In the plug-in coupling of a drone's arm, this small piece sets the arm's roll, so that the electrical contacts inside meet squarely. It sits in the wall of a socket with a 51 mm bore and 54 mm outside diameter, in a radial hole of 5 mm that anodising closes to about 4.975 mm, and reaches inward into a 7.1 mm wide keyway in a spigot whose wall lies between radii 24.65 and 25.45 mm, and on through a 7.1 mm eye in a connector carrier behind it. An M3 x 6 screw, with its head on a sheet tube of 56 mm outside diameter, must draw piece, socket and tube together; tightening the coupling by hand can put 5 N m of roll on it, in the open air, and 1,200 are needed a year.

A roll of 5 N m at 25 mm radius is a side force of about 200 N. A round key carries it and can be turned complete from bar, tapped M3 and parted off. Stainless 303 turns freely and stands the weather.

The key is 7 mm across, which leaves 0.1 mm in the keyway. It stands 3 mm in from its shoulder, past the spigot's wall and on into the carrier's eye.

Behind the shoulder a 5.01 mm pilot, 1.5 mm long, presses into the anodised hole with about 0.035 mm of interference. It stays in place before the screw goes in, and it ends inside the socket's outside diameter. The shoulder bears on the bore, so the screw pulls the key outward against the socket and cannot pull it through. The thread runs the full 4.5 mm, one and a half diameters.

The model, in build123d:

```python
"""Key pin. Its shoulder lies on z = 0. The pilot is pressed into the socket's wall, 0.035 tight once that is anodised; an M3 screw draws key, socket and sheet tube together."""

from build123d import *

KEY_D = 7
KEY_H = 3
KEY_PILOT = (5, 1.5)
KEY_TIGHT = 0.01


def turned(profile):
    """A piece of revolution about Z, from its (radius, z) corners."""
    with BuildPart() as piece:
        with BuildSketch(Plane.XZ):
            with BuildLine():
                Polyline(*profile, close=True)
            make_face()
        revolve(axis=Axis.Z)
    return piece.part


pilot = (KEY_PILOT[0] + KEY_TIGHT) / 2

result = turned([(1.5, -KEY_H), (KEY_D / 2, -KEY_H), (KEY_D / 2, 0), (pilot, 0), (pilot, KEY_PILOT[1] - 0.2), (pilot - 0.2, KEY_PILOT[1]), (1.5, KEY_PILOT[1])])
```
